The column turns on the robot's base and carries the shoulder. Datum: the vertical axis A1, and the floor.

- Below: the A1 ring, face 392 mm high, spigot 424 mm, 18 M12 on a 464 mm circle. Cables rise through a 90 mm tube on the axis.
- A1 motor: upright, 174 mm left, face 479 mm high, pilot 130 mm, four M12 on 200 mm.
- Shoulder axis: 500 mm forward, 795 mm up. The reducer bolts on 35 mm right of the middle, 340 mm across, with twelve M16 threads on 300 mm. Its motor, the same as A1's, has its face 92 mm left.
- Counterbalance pin: 50 mm, pressed in 70 mm deep, 460 mm behind and 755 mm high, its face 248 mm right. It is pulled forward with 92 kN, 42 mm outside that face.
- Link arm: turns with the reducer's ring on the right, from 20 degrees below level in front to 40 degrees past upright. It ends on a stop on the column, 278 mm from the shoulder axis, with a buffer on each side.
- Resolver box: 150 × 160 mm, on top, its middle 297 mm behind and 92 mm right, its seat 886 mm high, four M6.

Peak torques: 25 kNm on A1, 30 kNm at the shoulder. Water jets. 400 a year.

Shoulder and counterbalance pin pull against each other across almost a metre, so one closed body should join them. I cast it hollow in ductile iron with walls of about 19 mm. A welded box would need its curved neck built from many plates, 400 times a year.

The tail is the slender part. Some 400 mm behind A1 it is 126 × 264 mm outside. The cylinder pulls 175 mm to one side of its centre, which makes 16 kNm of bending, and with the direct pull about 45 MPa.

At the shoulder a 504 mm drum holds the reducer. Twelve M16 screws pass through 50 mm of iron from inside. At 134 kN each and a friction of 0.15 they hold 36 kNm, above the 30 kNm peak.

Under the drum, on the right, the raw casting stands 250 mm from the shoulder axis, and the reducer's ring turns there at 240 mm. A casting of this size may be out by 2 mm, so an edge at 242 mm could rub.

The hollow also carries the cables, which leave through ports in the walls. All bearing and motor seats are machined from four sides, and through holes hold the casting on the machine.

Left open, three places would let water jets into the hollow: the 44 mm core hole in the tail's left wall, the 94 mm port round the 42 mm cable conduit, and the port in the left wall for the four leads to the A1 and A2 motors, if they shared one 38 mm bore. The water would run down onto the seal round the cable tube, with A1's gear oil beneath. The core hole gets a ribbed rubber plug, pressed in with sealant, as the wall slopes too much there for a lip. The leads get a split grommet with a hole for each. Across the middle of the conduit's port the wall steps out by about 15 mm, so a grommet's lips find no seat there. That port gets a split rubber bush that fills it round the conduit, bedded in sealant.

CAD program (CadQuery, mm):

```python
"""Column."""

import math
import cadquery as cq


def pos(x, y, z=0):
    return cq.Location((x, y, z))


def along(z):
    return pos(0, 0, z)


def spin(angle):
    return cq.Location((0, 0, 0), (0, 0, 1), angle)


A2_OUT, A2_UP = 500, 795  # the shoulder, from A1 and from the floor
SHOULDER = pos(A2_OUT, 0, A2_UP)
UP, DOWN = pos(0, 0), cq.Location((0, 0, 0), (1, 0, 0), 180)
FORE = cq.Location(cq.Plane.named("YZ"))
RIGHT, LEFT = cq.Location(cq.Plane.named("XZ")), cq.Location(cq.Plane((0, 0, 0), (1, 0, 0), (0, 1, 0)))
LEAD_IN = 0.5
PITCH = {4: 0.7, 5: 0.8, 6: 1, 8: 1.25, 10: 1.5, 12: 1.75, 16: 2, 24: 3}
TAP_DRILL = {4: 3.3, 5: 4.2, 6: 5, 8: 6.8, 10: 8.5, 12: 10.2, 16: 14, 24: 21}
CLEARANCE = {4: 4.5, 5: 5.5, 6: 6.6, 8: 9, 10: 11, 12: 13.5, 16: 17.5, 24: 26}


def evenly(count, first=0):
    return [first + 360 * k / count for k in range(count)]


def polar(r, angle):
    return r * math.cos(math.radians(angle)), r * math.sin(math.radians(angle))


def circle_of(pcd, angles, at=UP, way=UP):
    return [at * pos(*polar(pcd / 2, a)) * way for a in angles]


def sides(corners):
    """The edges through corners (x, y), or (x, y, fillet); a negative fillet is a chamfer."""
    points, ends, edges = [cq.Vector(*c[:2]) for c in corners], [], []
    for k, (p, c) in enumerate(zip(points, corners)):
        come = (p - points[k - 1]).normalized()
        go = (points[(k + 1) % len(points)] - p).normalized()
        size = c[2] if len(c) > 2 else 0
        run = -size if size < 0 else size * math.tan(come.getAngle(go) / 2)
        ends.append((p - come * run, come if size > 0 else None, p + go * run))
    for (a, come, b), (c, _, _) in zip(ends, ends[1:] + ends[:1]):
        if (b - a).Length > 1e-6:
            edges.append(cq.Edge.makeLine(a, b) if come is None else cq.Edge.makeTangentArc(a, come, b))
        if (c - b).Length > 1e-6:
            edges.append(cq.Edge.makeLine(b, c))
    return edges


def outline(corners):
    """A closed wire through corners."""
    return cq.Wire.assembleEdges(sides(corners))


def turn(profile, at=UP, angle=360):
    """Revolves the corners (r, z) of an outline about the z of at."""
    face = cq.Face.makeFromWires(outline(profile).moved(RIGHT))
    return cq.Solid.revolve(face, angle, cq.Vector(0, 0, 0), cq.Vector(0, 0, 1)).moved(at)


def slab(corners, z0, z1, at=UP, edge=0):
    """Extrudes an outline from z0 to z1; edge rounds the rim at z1."""
    face = cq.Face.makeFromWires(outline(corners).moved(along(z0)))
    solid = cq.Workplane(obj=cq.Solid.extrudeLinear(face, cq.Vector(0, 0, z1 - z0)))
    if edge:
        solid = solid.faces(">Z" if z1 > z0 else "<Z").edges().fillet(edge)
    return solid.val().moved(at)


def oblong(x0, x1, y0, y1, r=0):
    return [(x, y, r) for x, y in ((x0, y0), (x1, y0), (x1, y1), (x0, y1))]


def square(side, r=0):
    return oblong(-side / 2, side / 2, -side / 2, side / 2, r)


def disc(d, z0, z1, at=UP):
    """A cylinder."""
    return cq.Solid.makeCylinder(d / 2, z1 - z0, cq.Vector(0, 0, z0)).moved(at)


def bore(d, depth, at):
    """A seat that goes into the face at `at` along its -z, with a lead-in."""
    r = d / 2
    return turn([(0, -depth), (r, -depth), (r, -LEAD_IN), (r + LEAD_IN, 0), (0, 0)], at)


def eased(rows, count):
    """Rows at even steps of their first size, on curves that pass through the given ones without overshooting."""
    rates = [[(v - u) / (b[0] - a[0]) for u, v in zip(a, b)] for a, b in zip(rows, rows[1:])]
    slopes = [rates[0], *([2 * p * q / (p + q) if p * q > 0 else 0 for p, q in zip(a, b)] for a, b in zip(rates, rates[1:])), rates[-1]]
    for i in range(count):
        x = rows[0][0] + (rows[-1][0] - rows[0][0]) * i / (count - 1)
        k = min(sum(r[0] <= x for r in rows), len(rows) - 1) - 1
        h = rows[k + 1][0] - rows[k][0]
        t = (x - rows[k][0]) / h
        yield [(1 + 2 * t) * (1 - t) ** 2 * a + t * (1 - t) ** 2 * h * p + t * t * (3 - 2 * t) * b + t * t * (t - 1) * h * q
               for a, b, p, q in zip(rows[k], rows[k + 1], slopes[k], slopes[k + 1])]


def flow(rows, wall=0, span=None, count=12):
    """Lofts a body along x through rows (x, y0, y1, z0, z1, corner radius, lean); by lean the section is narrower at y0.
    With wall: the room inside it, over span. A room's core has flat faces and bevelled corners."""
    if span:
        rows = [r for r in eased(rows, int(rows[-1][0] - rows[0][0]) + 1) if span[0] - 0.01 <= r[0] <= span[1] + 0.01]
    runs = [0]
    for a, b in zip(rows, rows[1:]):
        runs.append(runs[-1] + math.hypot(b[0] - a[0], b[4] - a[4]))
    sections = []
    for _, x, y0, y1, z0, z1, r, lean in eased([(run, *row) for run, row in zip(runs, rows)], count):
        y0, y1, z0, z1, r = y0 + wall, y1 - wall, z0 + wall, z1 - wall, max(r - wall, 8)
        corners = [(y0, z0 + lean, r), (y1, z0, r), (y1, z1, r), (y0, z1 - lean, r)]
        if wall:
            points = [edge.positionAt(t) for edge in sides(corners) for t in ((0,) if edge.geomType() == "LINE" else (0, 1 / 3, 2 / 3))]
            wire = cq.Wire.makePolygon(points, close=True)
        else:
            wire = outline(corners)
        sections.append(wire.moved(FORE * along(x)))
    return cq.Solid.makeLoft(sections, True)


def swell(outlines, count):
    """Lofts a body along z through outlines, given by their z, on a curve through count sections."""
    rows = eased([(z, *(size for corner in corners for size in corner)) for z, corners in outlines.items()], count)
    return cq.Solid.makeLoft([outline(list(zip(sizes[::3], sizes[1::3], sizes[2::3]))).moved(along(z)) for z, *sizes in rows], True)


def hole(at, d, depth, tap=0, tap_depth=0):
    """The cutter for a drilled or tapped hole."""
    mouth = [(d / 2, -tap_depth), (tap / 2, -tap_depth), (tap / 2, 0)] if tap else [(d / 2, 0)]
    return turn([(0, -depth - 0.3 * d), (d / 2, -depth), *mouth, (0, 0)], at)


def drilled(places, d, depth):
    return [hole(at, d, depth) for at in places]


def tapped(places, m, tap_depth):
    return [hole(at, TAP_DRILL[m], math.ceil(tap_depth + 2.5 * PITCH[m]), m, tap_depth) for at in places]


def on(frame, places):
    return [frame * at for at in places]


class MAIN_MOTOR:
    pilot, pcd = 130, 200


class A1_UNIT:
    rim, flange, spigot = 490, (19, 92), 424
    case_bolts = (12, 90, 464, evenly(18, 10))


class A2_UNIT:
    pilot, case, seat = 130, 400, -50
    carrier_bolts = (16, 80, 300, evenly(12, 15))


class SPOT:  # under the heads of the shoulder reducer's bolts
    d, deep = 28, 3


RECESS = 7
BASE_TOP = 300
A2_FACE = -35
A1_AT = along(BASE_TOP)
A2_AT = pos(0, A2_FACE, 0) * RIGHT


def case_bolts(unit, z, way=UP):
    return circle_of(*unit.case_bolts[2:], along(z), way)


def carrier_bolts(unit, z=0, way=UP):
    return circle_of(*unit.carrier_bolts[2:], along(z), way)


def motor_bolts(motor, at):
    """On the seat, with z toward the motor."""
    return circle_of(motor.pcd, evenly(4, 45), at, DOWN)


class A1_PINION:
    module, teeth = 3, 20


class A1_GEAR:
    module, teeth = 3, 96


def centres(a, b):
    return a.module * (a.teeth + b.teeth) / 2


A1_MOTOR_AT = pos(0, centres(A1_PINION, A1_GEAR), 479) * DOWN
A2_MOTOR_AT = SHOULDER * pos(0, 92, 0) * RIGHT
PIVOT = (-460, 755)  # x and z on the column
PIVOT_AT = pos(PIVOT[0], 0, PIVOT[1]) * RIGHT


class PIVOT_PIN:
    d, face, deep = 50, 248, 70


class STOP_LUG:  # it stands on a raised step of the A1 ring, which runs on into the column
    step, half = 254, 17


class OIL_PLUG:  # DIN 908
    d, pitch, long = 16, 1.5, 12


def plug_holes(places, depth):
    return [hole(at, OIL_PLUG.d - OIL_PLUG.pitch, depth, OIL_PLUG.d, OIL_PLUG.long + 4) for at in places]


class COLUMN_FOOT:
    z = BASE_TOP + A1_UNIT.flange[1]
    rim, gears, room, wall = 440, 432, 420, 19
    tube_bore, pinion_bore = 96, 76


COLUMN_ROWS = [(-540, -166, -84, 700, 804, 30, 0), (-505, -172, -74, 648, 832, 32, 2), (-400, -178, -52, 588, 852, 34, 4), (-300, -180, -15, 545, 860, 36, 6), (-200, -178, 30, 500, 862, 38, 4),
               (-80, -172, 62, 452, 864, 40, 0), (60, -160, 68, 444, 868, 40, 0), (180, -132, 79, 446, 890, 40, 0), (300, -92, 94, 456, 945, 38, 0),
               (420, -62, 102, 482, 990, 38, 0), (520, -46, 102, 512, 996, 38, 0), (610, -42, 101, 552, 966, 38, 0), (680, -40, 99, 598, 900, 38, 0), (728, -38, 92, 668, 830, 38, 0)]
COLUMN_NECK = {434: (-236, 236, -236, 236, 235), 456: (-232, 275, -208, 205, 190), 490: (-236, 390, -170, 140, 128), 540: (-280, 470, -150, 76, 70)}  # z: x0, x1, y0, y1, r


class A2_DRUM:
    d, y = 504, (-48, 104)
    wall = A2_FACE - A2_UNIT.seat
    dish, boss, sweep, chin = 384, 246, 300, -84


class A2_STOP:  # a buffer on each side is met 2 degrees past the range
    r, angle, thick = 278, 193.2, 46
    y, wall = (-60, -165), 310


A2_STOP_AT = SHOULDER * RIGHT * spin(A2_STOP.angle)


class BOX:
    at = pos(-297, -92, 886)
    long, wide = 150, 160
    screws, port = (64, 69), 60


BOX_SCREWS = [pos(a * BOX.screws[0], b * BOX.screws[1]) for a in (-1, 1) for b in (-1, 1)]


class BOARD:
    holes = (44, 49)


BOARD_POSTS = [pos(a * BOARD.holes[0], b * BOARD.holes[1]) for a in (-1, 1) for b in (-1, 1)]


class CONDUIT_PORT:  # a split rubber bush fills it round the conduit
    d, at = 94, pos(168, -150, 545) * spin(20) * RIGHT


class HOSE_PORT:
    d, at = 92, pos(0, -50, 866)


class LEAD_PORT:  # to the A1 and A2 motors; its split grommet has a hole for each lead
    d, at = 50, pos(150, 79, 760) * LEFT


TAB_TOP = 447


class HOSE_TAB:
    at = spin(235) * along(TAB_TOP)
    out, wide, t = 283, 46, 15
    screws = [pos(247, s * 11) for s in (-1, 1)]


TAB_HOLES = [pos(165, -212, TAB_TOP), HOSE_TAB.at * pos(269, 0), pos(-165, 212, TAB_TOP)]
GAUGE_PAD, GAUGE_SCREWS = spin(-100) * pos(258, 0, 446) * FORE, 17
COLUMN_PLUG = spin(160) * pos(245, 0, 414) * FORE  # A1 is filled up to here


class TUBE_SEAL:
    d, wide = 110, 12


A2_BUFFER = A2_STOP_AT * pos(A2_STOP.r, A2_STOP.thick / 2, 143) * LEFT
A2_CARRIER_BOLTS = on(SHOULDER * A2_AT, carrier_bolts(A2_UNIT, A2_UNIT.seat, DOWN))
COLUMN_HOLES = (tapped(on(A1_AT, case_bolts(A1_UNIT, A1_UNIT.flange[1], DOWN)), 12, 21) + tapped(motor_bolts(MAIN_MOTOR, A1_MOTOR_AT), 12, 23)
                + tapped(motor_bolts(MAIN_MOTOR, A2_MOTOR_AT), 12, 23) + tapped(on(BOX.at, BOX_SCREWS), 6, 14) + tapped(on(BOX.at, BOARD_POSTS), 4, 10)
                + tapped([A2_BUFFER], 8, A2_STOP.thick + 3) + tapped([GAUGE_PAD * pos(s * GAUGE_SCREWS, 0) for s in (-1, 1)], 8, 12)
                + tapped(on(HOSE_TAB.at, HOSE_TAB.screws), 8, HOSE_TAB.t + 3) + plug_holes([COLUMN_PLUG], 38))
A2_CARRIER_HOLES = drilled(A2_CARRIER_BOLTS, CLEARANCE[16], 58)
COLUMN_CLAMPING = (drilled(circle_of(480, (36, -8), SHOULDER * RIGHT * along(1 - A2_DRUM.y[0])), 13, 132) + drilled([PIVOT_AT * along(PIVOT_PIN.face)], 13, 96)
                   + drilled(TAB_HOLES, 13, 18))


def column_casting():
    foot, drum = COLUMN_FOOT, A2_DRUM
    column = (
        cq.Workplane(obj=turn([(0, foot.z), (A1_UNIT.rim / 2, foot.z), (A1_UNIT.rim / 2, foot.rim, -7), (190, 462), (0, 468)]))
        .union(turn(oblong(A1_UNIT.rim / 2 - 6, STOP_LUG.step, foot.z, foot.rim - 1), spin(-STOP_LUG.half), 2 * STOP_LUG.half))
        .union(flow(COLUMN_ROWS, count=48))
        .union(swell({z: oblong(*sizes) for z, sizes in COLUMN_NECK.items()}, count=11))
        .union(turn([(0, 100), (72, 100), (72, 186), (48, PIVOT_PIN.face - 4), (48, PIVOT_PIN.face), (0, PIVOT_PIN.face)], PIVOT_AT))
        # the link arm's hub and its stop lugs swing through here
        .cut(turn([(0, -drum.y[0]), (250, -drum.y[0]), (250, 80), (drum.sweep, 87), (drum.sweep + 4, 180), (380, 200), (380, 300), (0, 300)], SHOULDER * RIGHT))
        .union(turn([(0, -drum.y[1] - 4), (210, -drum.y[1] - 4, 10), (drum.d / 2, -10, 150), (drum.d / 2, -drum.y[0] + 1, -3), (0, -drum.y[0] + 1)], SHOULDER * RIGHT))
    )
    for first, last, r, y in ((-9, 44, 276, 78), (-36, -4, 262, 78), (58, 84, 256, 36)):  # pads for range stops and the zeroing gauge
        arc = [first + (last - first) * k / 4 for k in range(5)]
        corners = [polar(205, first - 6), (*polar(r, first), 8), *((*polar(r + 1, a), 180) for a in arc[1:-1]), (*polar(r, last), 8), polar(205, last + 6)]
        column = column.union(slab(corners, 14, -y, SHOULDER * RIGHT, edge=7))
    column = (
        column
        .union(slab([(410, 548, 14), (418, 480, 18), (506, 482, 18), (530, 544, 14)], 10, -drum.chin, RIGHT, edge=12))  # its top clears the reducer's ring by 10
        .union(slab(oblong(254, A2_STOP.wall, -A2_STOP.thick / 2, A2_STOP.thick / 2, 4), *(-y for y in A2_STOP.y), A2_STOP_AT, edge=4))
        .union(slab(oblong(-BOX.long / 2 - 3, BOX.long / 2 + 3, -BOX.wide / 2 - 3, BOX.wide / 2 + 3, 12), -52, 0, BOX.at))
        .union(slab(square(192, 14), 0, 38, A1_MOTOR_AT, edge=8))
        .union(slab(oblong(200, HOSE_TAB.out, -HOSE_TAB.wide / 2, HOSE_TAB.wide / 2, 10), -HOSE_TAB.t, 0, HOSE_TAB.at, edge=3))
    )
    for a in (0, 180):
        column = column.union(slab([(100, -215), (170, -236, 14), (200, -200, 14), (200, -130), (100, -130)], TAB_TOP - 13, TAB_TOP, spin(a), edge=3))
    column = (
        column
        .union(slab(oblong(-28, 28, -18, 18, 6), -40, 0, GAUGE_PAD, edge=3))
        .cut(slab(square(196, 14), 0, -200, A1_MOTOR_AT))
        # hollows
        .cut(flow(COLUMN_ROWS, foot.wall, (-505, 190), 10))
        .cut(slab([(150, 480), (300, 482, 200), (520, 534, 160), (616, 574, 160), (690, 634, 6), (672, 650, 6), (606, 596, 160), (480, 566, 160), (330, 630, 190), (268, 800, 200), (302, 898, 10), (150, 850)], -70, 24, RIGHT))  # round the back of the drum
        .cut(slab([(150, 486), (318, 500, 10), (250, 570, 20), (150, 600)], 20, 64, RIGHT))
        .cut(slab([(150, 486), (290, 496), (290, 518), (150, 518)], 60, 104, RIGHT))
        .cut(slab([(-100, -20), (-100, 56), (-122, 56), (-122, 112, 14), (-200, 66, 30), (-212, -20)], 455, 492))
        .union(turn([(0, foot.gears - 2), (185, foot.gears - 2), (185, 459), (0, 459)]))  # the deck over the gears
        .cut(turn([(0, 380), (foot.room / 2, 380), (foot.room / 2, foot.gears, -5), (0, foot.gears)]))
        .cut(turn([(0, -drum.wall - SPOT.deep), (drum.dish / 2, -drum.wall - SPOT.deep, -7), (drum.dish / 2, -150), (0, -150)], SHOULDER * RIGHT))
        .cut(turn([(0, 20), (drum.dish / 2, 20, -8), (drum.dish / 2, 50), (drum.dish / 2 - 24, 78), (0, 78)], SHOULDER * pos(22, 0, 5) * LEFT))  # behind the pads
        .union(disc(drum.boss, 0, 82, A2_MOTOR_AT))
        .cut(disc(A2_UNIT.case + 8, 0, 30, SHOULDER * A2_AT))
        .cut(disc(A2_UNIT.pilot, -140, 10, SHOULDER * A2_AT))
        .cut(bore(A1_UNIT.spigot, RECESS, along(foot.z) * DOWN))
        .cut(bore(TUBE_SEAL.d, TUBE_SEAL.wide, along(foot.gears) * DOWN))
        .cut(disc(foot.tube_bore, 420, 490))
        .cut(bore(MAIN_MOTOR.pilot, RECESS, A1_MOTOR_AT * DOWN))
        .cut(disc(foot.pinion_bore, 0, 60, A1_MOTOR_AT))
        .cut(bore(PIVOT_PIN.d, PIVOT_PIN.deep, PIVOT_AT * along(PIVOT_PIN.face)))
        .cut(disc(44, 40, 110, PIVOT_AT))  # carries the core's rear end; a rubber plug closes it
        .cut(disc(BOX.port, -70, 10, BOX.at))
    )
    for port in (CONDUIT_PORT, HOSE_PORT, LEAD_PORT):
        column = column.cut(disc(port.d, -50, 60, port.at))
    return column


result = (
    column_casting()
    .cut(cq.Workplane().newObject([disc(SPOT.d, 0, SPOT.deep, at) for at in A2_CARRIER_BOLTS]))
    .cut(cq.Workplane().newObject(COLUMN_HOLES + COLUMN_CLAMPING + A2_CARRIER_HOLES))
)
```
